A robot's hand tilts between two cheeks. On one side this part is its pivot, and a fast drive shaft passes through it into the hand's grease-filled gear room. Distances are from the hand's side face, outward positive.

- Hand: bore 68 mm, 24 mm deep; six M5 threads on an 83 mm circle.
- Cheek: starts at 3 mm and holds a 100 × 125 × 13 mm bearing from 8 to 21 mm. The bearing's outer ring floats; its inner ring turns with this part.
- Shaft: a 25 × 47 × 12 mm bearing from −20 to −8, a 20 × 35 × 7 mm lip seal from −4 to 3, and a 15 × 32 × 9 mm bearing from 12 to 21. Both bearings are fixed on the shaft, which goes in from the hand's side with the larger one.
- Outer end, at 21 mm: a 3 mm steel retainer, 106 mm across with a 28 mm opening, lies under the screws' heads. It holds the 100 mm bearing's inner ring and the 15 mm bearing's outer ring.
- About 600 N across the pivot at rest, four times that in hard starts; 2,800 rpm.
- No grease may get out.
- 200 a year.

Pivot and shaft have to share one axis, so I put all their seats into a single turned cartridge. It is 7075-T6, light and strong enough at the end of a long arm.

Outside, a 68 mm spigot centres it in the hand. A flange 106 mm across and 8 mm thick lies on the hand's face and forms the shoulder for the large bearing. The journal beyond is 100.02 mm, a light press fit, since that ring turns with the part.

Inside, the steps get smaller from the hand's side: 47 mm for the first bearing, then 35 mm for the seal, which goes in before the shaft and stops on a 28 mm waist. The last bearing enters from outside, into 32 mm. Both bearing bores have about 0.01 mm of play, because only the inner rings, which turn, are pressed on the shaft.

An O-ring groove in the spigot shuts the grease's other way out. Six M5 screws pass right through, from the outer end, and clamp the retainer there. It keeps the last bearing in, and so the shaft, which its gear pushes outward.

CAD program (FreeCAD, mm):

```python
"""Bearing seat. z runs outward from the hand's middle; the hand's side face, the brief's datum, lies at z = 54."""

import math
import FreeCAD as App
import Part
from FreeCAD import Vector

SLIP = 0.04  # comes off a spigot or shaft
PRESS = 0.02  # interference of a bearing ring: N7 in the housing, m5 on the shaft; shafts under 40 are k5, with less
CLEAR = {3: 3.4, 4: 4.5, 5: 5.5, 6: 6.6, 8: 9, 10: 11, 12: 13.5, 16: 17.5, 20: 22}  # ISO 273, medium
GLAND_DEEP = 2.4
GLAND_W = 4
MITRE_SHOULDER = 34
MITRE_END = 46
BEARINGS = {"6812": (60, 78, 10), "6808": (40, 52, 7), "6706": (30, 37, 4), "6820": (100, 125, 13), "6005": (25, 47, 12), "6002": (15, 32, 9)}
JOURNALS = {size: bore + (PRESS if bore >= 40 else PRESS / 2 if bore >= 20 else PRESS / 4) for size, (bore, _, _) in BEARINGS.items()}
SLIDING = PRESS / 2  # play of a ring that floats: H7 in the housing, g6 on the shaft
LOOSE_HOUSINGS = {size: d + SLIDING for size, (_, d, _) in BEARINGS.items()}
SEALS = {60: (80, 8), 40: (62, 7), 20: (35, 7)}  # DIN 3760, by shaft; the 20 mm one is used here: its lip is FKM, and runs at 2.9 m/s on a hardened, plunge-ground track
FORK_FLOOR = 75
BODY_SIDE = 54
BODY_BORE = 68
SEAT_CIRCLE = 83
SEAT_RING_Z = 47
CROSS_D, CROSS_SEAL_Z = 20, 57  # the cross shaft under its lip seal, and the shoulder that the seal stands on


def polar(radius, angle):
    return radius * math.cos(math.radians(angle)), radius * math.sin(math.radians(angle))


def ring(circle, count, start=0):
    return [polar(circle / 2, start + 360 * k / count) for k in range(count)]


def turned(profile):
    """Revolves a half section of (radius, height) about the z axis."""
    points = [Vector(r, 0, z) for r, z in profile]
    face = Part.Face(Part.makePolygon(points + points[:1]))
    return face.revolve(Vector(0, 0, 0), Vector(0, 0, 1), 360)


SEAT_HOLES = ring(SEAT_CIRCLE, 6, 30)
EDGE = 0.5  # chamfer of turned corners


def stepped(start, steps, side):
    """The half section of a stepped shaft (side 1) or bore (-1), with its proud corners chamfered."""
    points = []
    for k, (d, end, *cone) in enumerate(steps):
        r = d / 2
        lead, long = cone or (EDGE, EDGE)
        if k == 0 or side * (d - steps[k - 1][0]) > 0:
            points += [(r - side * lead, start), (r, start + long)]
        else:
            points.append((r, start))
        if k == len(steps) - 1 or side * (d - steps[k + 1][0]) > 0:
            points += [(r, end - EDGE), (r - side * EDGE, end)]
        else:
            points.append((r, end))
        start = end
    return points


outside = [(BODY_BORE - SLIP, BODY_SIDE),
           (BEARINGS["6820"][0] + 6, FORK_FLOOR - BEARINGS["6820"][2]),
           (JOURNALS["6820"], FORK_FLOOR)]
inside = [(LOOSE_HOUSINGS["6005"], MITRE_END + 2),
          (SEALS[CROSS_D][0], CROSS_SEAL_Z, EDGE, 3 * EDGE),
          (28, FORK_FLOOR - BEARINGS["6002"][2]),
          (LOOSE_HOUSINGS["6002"], FORK_FLOOR)]

cartridge = turned(stepped(MITRE_SHOULDER, outside, 1) + stepped(MITRE_SHOULDER, inside, -1)[::-1])

d, low, high = BODY_BORE - 2 * GLAND_DEEP, SEAT_RING_Z - GLAND_W / 2, SEAT_RING_Z + GLAND_W / 2
groove = turned([(d / 2, low), (d, low), (d, high), (d / 2, high)])
screws = [Part.makeCylinder(CLEAR[5] / 2, FORK_FLOOR - BODY_SIDE, Vector(x, y, BODY_SIDE)) for x, y in SEAT_HOLES]

result = cartridge.cut(groove).cut(Part.makeCompound(screws))
Part.show(result)
```
